A pool cleaner wanders at about 5 m/min and would stay stuck in corners or on ladders. This part turns it away from them.

- It runs loose on a journal of the hose adapter. The journal is 40.4 mm across at its shoulder and 39.9 mm at the hose end, and 26.5 mm long between the shoulder (44.4 mm across) and the hose cuff (44 mm across).
- It is slipped on over a 38.7 mm barb.
- The journal leans 50° above the floor, its middle about 340 mm up. The cleaner's disc reaches 202 mm round a centre 261 mm behind the journal.
- Ladder rails of 43 mm must not enter it.
- The cleaner must pass a 450 mm gap.
- It should give way against a wall, with a push of some 5 N.
- Sand, chlorine, sun.
- Make 30,000 a year.

A wheel that rolls along the wall turns the cleaner without any drive. At 360 mm across it passes the 450 mm gap, and on the leaning journal it meets a wall ahead of the disc.

The wheel has six rings of 4.5 mm round section on four spokes. The widest opening, between hub and first ring, is 28 mm, and the rings stand closer toward the rim, so a 43 mm rail can't enter. Rings and spokes are slim, and polypropylene bends without breaking, so the rim should yield against a wall; how far at 5 N is to be tested. The polypropylene must be stabilised against sunlight, or it turns brittle.

The hub is 25.9 mm long, which leaves 0.6 mm of end play, and runs with 0.4 mm a side, enough for sand to pass. Ten slits in its lower end flush the bearing.

The wheel is moulded in one shot with the parting plane through the middle of the rings. The spokes taper both ways from it.

CAD program (build123d, mm):

```python
"""Deflector. A springy wheel: its rim gives way against a wall, and is no handle.

Z points along the journal to the hose, from the middle of the rings, which is 10.5 mm above the journal's shoulder.
Heights named _AT run along the journal's axis from the floor: HUB_AT is the shoulder, CUFF_AT the hose cuff and
DEFLECTOR_AT the middle of the rings.
"""

from build123d import *

DRAFT = 1
END_PLAY = 0.6
HUB_AT = 436.5
JOURNAL_R = 20.2
CUFF_AT = 463
DEFLECTOR_AT, DEFLECTOR_HUB_R, HUB_SLITS, HUB_SLIT = 447, 23.5, 10, (2, 6)
RINGS = (54, 84, 111, 136, 158, 178)
RING_D = 4.5
SPOKE = (3.2, 5.4)


def outline(points, plane=Plane.XY, rounds=()):
    """A closed polygon; rounds gives a radius for each corner, 0 for a sharp one."""
    with BuildSketch(plane) as sketch:
        with BuildLine():
            Polyline(*points, close=True)
        make_face()
        for point, radius in zip(points, rounds):
            if radius:
                fillet(sketch.vertices().sort_by_distance(point)[0], radius)
    face = sketch.sketch.face()
    return face if face.normal_at().dot(plane.z_dir) > 0 else -face


def turned(points, rounds=()):
    """A body of revolution about Z from its half section."""
    return Solid.revolve(outline(points, Plane.XZ, rounds), 360, Axis.Z)


low, high = HUB_AT - DEFLECTOR_AT, CUFF_AT - DEFLECTOR_AT - END_PLAY
bore = JOURNAL_R + 0.3
with BuildPart() as wheel:
    with BuildSketch(Plane.XZ):
        with Locations([(radius, 0) for radius in RINGS]):
            Circle(RING_D / 2)
    revolve(axis=Axis.Z)
    with BuildSketch():
        with PolarLocations((bore + 1 + RINGS[-1]) / 2, 4, start_angle=45):
            Rectangle(RINGS[-1] - bore - 1, SPOKE[0])
    extrude(amount=SPOKE[1] / 2, both=True, taper=5 * DRAFT)
    add(turned([(bore + 0.4, low), (DEFLECTOR_HUB_R - 0.2, low), (DEFLECTOR_HUB_R, 0), (DEFLECTOR_HUB_R - 0.6, high), (bore - 0.15, high), (bore + 0.1, low + 0.6)]))
    # Slits in the hub flush sand out of its bearing.
    with BuildSketch(Plane.XY.offset(low)):
        with PolarLocations(DEFLECTOR_HUB_R, HUB_SLITS):
            Rectangle(10, HUB_SLIT[0] + 0.4)
    extrude(amount=HUB_SLIT[1], taper=2 * DRAFT, mode=Mode.SUBTRACT)

result = wheel.part
```
